In a robot's wrist, a tilting body swings between two cheeks 72 mm apart, by 115 degrees to each side of straight ahead. Something soft must meet it just past either end of that range, before metal touches metal. Measured from the tilt axis, the body is a drum of 37 mm radius with a round nose, 67 mm in diameter, that reaches 51 mm out. The housing wall behind it stands 48 mm from the axis. The wall is flat for 4.4 mm to each side of the middle, then curves away at 50 mm radius. The drive can push with 40 N m at most. Oil and coolant reach the spot. Quantity: 1,500 a year.

One piece can serve both ends if it sits in the middle of the wall and has two flanks. I make it a wedge, cut by water jet from 10 mm sheet of polyurethane, 92 Shore A, in a grade that stands oil and coolant, and glue it to the wall. Its back follows the wall's curve, so the glue has full contact.

It is 48 mm wide, with its outer corners 49.8 mm behind the tilt axis. The tip is rounded at 18 mm radius and stands 39.8 mm from the tilt axis, which leaves 2.8 mm to the drum. The flanks slope so that the side of the nose lands flat on them at 117 degrees, 2 past the range, on 18 mm of flank.

A smaller wedge of NBR, 36 mm wide with its tip rounded at 8 mm radius, isn't enough. The nose touches its outer corner only at about 118.6 degrees, with its front edge 0.4 mm from the curved wall, so metal meets metal about half a degree later. The drive's 40 N m press there with about 1 kN at 39 mm out, far more than so small a squeeze of rubber holds.

On the wider flank 40 N m are 1.1 kN at 35 mm out, or about 6 MPa, which squeezes the polyurethane, 3.6 mm thick at the middle of the flank, by a fifth, 0.7 mm. That stops the nose a little past 118 degrees, nearly a degree short of metal. A run-in at speed brings energy on top of this push, and the controller's own limit has to keep that off the wedge.

The model, in build123d:

```python
"""Wrist damper. A wedge in the fork's throat, which the tilt body meets just beyond either end of its range"""

import math
from types import SimpleNamespace as Sizes
from build123d import *

def polar(radius, angle, centre=(0, 0)):
    return (centre[0] + radius * math.cos(math.radians(angle)), centre[1] + radius * math.sin(math.radians(angle)))


CROSS_SHAFT = (-105, 0)  # a shaft in the housing, seen from the tilt axis; the wall's place is counted from it
FORK = Sizes(gap=36, floor=47, face=59, cover=71, plug=69.5, throat=57, bridge=5.5)


def outline(corners, grow=0):
    """The face inside a line that is drawn taut round corner circles, on the XY plane."""
    circles = [(u, v, r + grow) for u, v, r in corners]
    if len(circles) == 1:
        return Face(Wire.make_circle(circles[0][2], Plane(origin=circles[0][:2])))
    following = circles[1:] + circles[:1]
    normals = [math.degrees(math.atan2(b[1] - a[1], b[0] - a[0]) - math.acos((a[2] - b[2]) / math.dist(a[:2], b[:2]))) for a, b in zip(circles, following)]
    edges = []
    for k, (a, b) in enumerate(zip(circles, following)):
        before, after = normals[k - 1], normals[k]
        sweep = (after - before) % 360 if a[2] > 0 else -((before - after) % 360)
        if a[2]:
            edges.append(Edge.make_three_point_arc(*(polar(a[2], before + sweep * share, a) for share in (0, 0.5, 1))))
        edges.append(Edge.make_line(polar(a[2], after, a), polar(b[2], after, b)))
    return Face(Wire(edges))


def polygon(points):
    """Corner circles of a polygon whose points are (u, v), or (u, v, radius) where it is rounded."""
    if sum(a[0] * b[1] - a[1] * b[0] for a, b in zip(points, points[1:] + points[:1])) < 0:
        points = points[::-1]
    corners = []
    for before, here, after in zip(points[-1:] + points, points, points[1:] + points[:1]):
        arrive, leave = (Vector(here[:2]) - Vector(before[:2])).normalized(), (Vector(after[:2]) - Vector(here[:2])).normalized()
        sine = arrive.cross(leave).Z
        radius = math.copysign(here[2], sine) if len(here) > 2 else 0
        centre = Vector(here[:2]) + (leave - arrive) * (radius / sine if radius else 0)
        corners.append((centre.X, centre.Y, radius))
    return corners


THROAT = polygon([(80, -90), (80, 90), (-140, 90), (CROSS_SHAFT[0] + FORK.throat, 32, 50), (CROSS_SHAFT[0] + FORK.throat, -32, 50), (-140, -90)])

with BuildPart() as damper:
    with BuildSketch():
        add(outline(THROAT))
        # the nose lands flat on a flank at 117 degrees
        add(outline(polygon([(-70, -24), (-49.8, -24), (-37.6, 0, 18), (-49.8, 24), (-70, 24)])), mode=Mode.INTERSECT)
    extrude(amount=10)

result = damper.part
```
